Please design the lower half of the case for an in-line network surge protector. Datum: case centre, X along, Y across, Z up.

- Upper half: meets yours at Z = 0, comes from the same shaping tool turned over about X, and must not slide sideways.
- End plates: 25 mm square, corners 2.5 mm, at X = ±40. ST2.2 tapping screws enter 5 mm at Y = ±9.5, Z = -9.5; worst pull 20 N.
- Circuit board: on edge, faces at Y = 5.0 and 6.6, lower edge at Z = -11.05. Solder tails reach Y = 8.0.
- Sockets: Y = -8.2 to 5.0, down to Z = -7.9.
- Earth lead: 3.6 mm thick, passes freely through the -Y wall at X = -7, Z = 0. Its stop bears on the wall's inside at Y = -9.3, with 25 N on your half.

It must screen the circuit and stay light. Dry cabinets; 50,000 a year.

Everything but the lead's opening runs the full length, so I extrude a channel in 6063-T6, saw it to 80 mm and anodise it. It screens, and 1.2 mm walls keep it light.

One tool must give both halves, so one leg carries a tongue, 0.9 x 1.1 mm, and the other a groove, 1.4 x 1.3 mm. Turned over, they meet with 0.25 mm a side. The groove and its two 0.9 mm cheeks make that leg's edge 3.2 mm thick. The tongue's leg is made as thick, which puts its inner face at 9.3 mm, where the lead's stop bears.

The floor has a 2.1 mm guide at 5.8 mm on each side of centre; the turned-over half needs the opposite one. The screws form their thread in 1.75 mm ports. These open inward through a 60-degree mouth, so the die needs no core.

A half-round notch of 2.1 mm radius, milled in the tongue's leg, makes half of a 4.2 mm hole.

CAD program (CadQuery, mm):

```python
"""Lower half."""

from math import cos, radians, sin, tan
import cadquery as cq

LENGTH, SIDE, CORNER_R = 80, 25, 2.5
HALF = SIDE / 2
WALL, EDGE_R = 1.2, 0.25
TONGUE_W, TONGUE_H, GROOVE_W, GROOVE_H, CHEEK = 0.9, 1.1, 1.4, 1.3, 0.9  # seam
BEAD_W, BEAD_H = GROOVE_W + 2 * CHEEK, 2.9  # thickened edge of each leg
BOSS_R, PORT_D, PORT_MOUTH = 1.8, 1.75, 60  # open ports, in which the screws form their own thread
GUIDE_W, RIB_W, RIB_H = 2.1, 0.9, 1.0  # board guides
LEAD_X, NOTCH_D = -7, 4.2  # the two notches make a hole that the lead passes freely
SCREW_PITCH = 19
WINDOW_Y = -1.6
JACK_H = 13.2
BOARD_T = 1.6
BOARD_Y = WINDOW_Y + JACK_H / 2 + BOARD_T  # solder side
PORTS = [(side * SCREW_PITCH / 2, -SCREW_PITCH / 2) for side in (-1, 1)]


def bar(width, height, y, z):
    """A full-length bar, centred on y and standing on z."""
    return cq.Workplane("XY", origin=(0, y, z)).box(LENGTH, width, height, centered=(True, True, False))


def is_corner(edge):
    """True for the edges above the base, except where a boss runs smoothly into its flats."""
    c = edge.Center()
    smooth = min(abs(abs(c.y) - SCREW_PITCH / 2), abs(c.z + SCREW_PITCH / 2)) < 0.001
    return c.z > -HALF + 0.001 and not smooth


def case_channel():
    """The extruded channel, seam at z = 0: a tongue on one leg and a groove in the other."""
    seam, floor, guide = HALF - BEAD_W / 2, WALL - HALF, BOARD_Y - BOARD_T / 2
    rib, boss = guide - GUIDE_W / 2 - RIB_W, HALF - SCREW_PITCH / 2 + BOSS_R
    channel = bar(SIDE, HALF, 0, -HALF).cut(bar(SIDE - 2 * WALL, HALF - WALL, 0, floor))
    for side in (-1, 1):
        inner = "<Y" if side > 0 else ">Y"
        channel = (
            channel.union(
                bar(boss, boss, side * (HALF - boss / 2), -HALF)
                .edges(f"|X and >Z and {inner}")
                .fillet(BOSS_R)
            )
            .union(bar(HALF - rib, RIB_H, side * (HALF + rib) / 2, floor))
            .cut(bar(GUIDE_W, RIB_H, side * guide, floor))
            .union(bar(BEAD_W, BEAD_H, side * seam, -BEAD_H))
        )
    channel = channel.union(bar(TONGUE_W, TONGUE_H, -seam, 0))
    channel = channel.cut(bar(GROOVE_W, GROOVE_H, seam, -GROOVE_H))

    flare = 2 * BOSS_R * tan(radians(PORT_MOUTH / 2))
    lip_x = PORT_D / 2 * cos(radians(PORT_MOUTH / 2))
    lip_y = PORT_D / 2 * sin(radians(PORT_MOUTH / 2))
    for y, z in PORTS:
        plane = cq.Plane(origin=(-LENGTH / 2, y, z), xDir=(0, -y, -z), normal=(1, 0, 0))
        port = (
            cq.Workplane(plane)
            .moveTo(2 * BOSS_R, -flare)
            .lineTo(lip_x, -lip_y)
            .threePointArc((-PORT_D / 2, 0), (lip_x, lip_y))
            .lineTo(2 * BOSS_R, flare)
            .close()
            .extrude(LENGTH)
        )
        channel = channel.cut(port)

    channel = channel.edges("|X").filter(is_corner).fillet(EDGE_R)
    return channel.edges("|X and <Z").fillet(CORNER_R)


notch_side = -1

notch = (
    cq.Workplane("XZ")
    .center(LEAD_X, NOTCH_D / 2)
    .slot2D(2 * NOTCH_D, NOTCH_D, 90)
    .extrude(-notch_side * HALF)
)
half = case_channel().cut(notch)

result = half
```
